The knob of a small chemical valve drives a non-turning PVDF slider through this piece, which must itself stay at one height. Measure from the underside of the PVDF housing's roof, up positive. A 12.2 to 12.4 mm bearing hole runs from 0 to +8 mm; the pocket below is 16.3 mm wide. The slider is tapped for a 0.75 mm pitch on 10 mm and must rise when the knob turns anticlockwise. Its top lies at -5.6 mm in mid-position and moves 1.5 mm down and 1.1 mm up, where it must be stopped; its blind bore then ends at -17.4 mm. The knob's socket, 9.3 mm square with corners cut at 12.3 mm, spans +8.2 to +20 mm, and an M3 screw enters the top by 7.5 mm. Normal thrust is 180 N upward. A strong hand gives 2 N·m, or about 760 N closing and 825 N against the upper stop. Dry, but exposed to acid fumes. 10,000 a year.

The slider and the housing are both PVDF, and a plastic tends to wear when it rubs on itself. PCTFE is a different, stiff fluoropolymer that also stands the fumes. It is turned from rod, and the square is milled.

A left-hand M10 x 0.75 thread makes anticlockwise lift the slider. It ends at -15.5 mm, clear of the bore's floor at full lift.

The 16 mm collar bears under the roof on about 70 mm², so 760 N gives 11 MPa. Its lower face at -4.5 mm is the slider's upper stop. Between thread and collar a relief of 8.8 mm lets the thread run out. It is the weakest section in tension: 825 N on 61 mm² is 14 MPa.

A 12 mm journal fills the bearing. Above it the 9 mm square takes 2 N·m at about 13 MPa of shear. The end is tapped M3, 8.5 mm deep, a millimetre more than the screw needs.

CAD program (build123d, mm):

```python
"""Stem. The underside of the housing's roof, the brief's zero, is at Z = 70 here; up is +Z."""

from build123d import *

SCREW_D = 3
SCREW_PITCH = 0.5
TAP_DEPTH = 8.5
DRILL_DEPTH = 10
ROOF_Z = 70
BEARING_TOP = 78
DRIVE_D, STEM_D, STEM_Z, STEM_TOP, STEM_AF = 10, 12, 54.5, 90, 9
RELIEF_D, RELIEF_Z, THRUST_D, THRUST_Z = 8.8, 63.5, 16, 65.5


def section(*points):
    """Half section of a round piece, from (diameter, height) or (diameter, height, corner radius)."""
    face = Face(Wire.make_polygon([(d / 2, 0, z) for d, z, *_ in points]))
    for d, z, radius in (point for point in points if len(point) == 3):
        face = face.fillet_2d(radius, face.vertices().sort_by_distance((d / 2, 0, z))[:1])
    return face


with BuildPart() as stem:
    # Thread, relief, thrust collar, journal
    revolve(section((0, STEM_Z), (DRIVE_D - 1.2, STEM_Z), (DRIVE_D, STEM_Z + 0.6), (DRIVE_D, RELIEF_Z), (RELIEF_D, RELIEF_Z),
                    (RELIEF_D, THRUST_Z), (THRUST_D, THRUST_Z), (THRUST_D, ROOF_Z - 0.2), (THRUST_D - 0.4, ROOF_Z),
                    (STEM_D, ROOF_Z, 0.2), (STEM_D, STEM_TOP - 0.4), (STEM_D - 0.8, STEM_TOP), (0, STEM_TOP)))
    with BuildSketch(Plane.XY.offset(BEARING_TOP)):  # square for the knob
        Circle(THRUST_D / 2)
        Rectangle(STEM_AF, STEM_AF, mode=Mode.SUBTRACT)
    extrude(amount=STEM_TOP - BEARING_TOP, mode=Mode.SUBTRACT)
    with Locations((0, 0, STEM_TOP)):
        CounterBoreHole((SCREW_D - SCREW_PITCH) / 2, SCREW_D / 2, TAP_DEPTH, DRILL_DEPTH)

result = stem.part
```
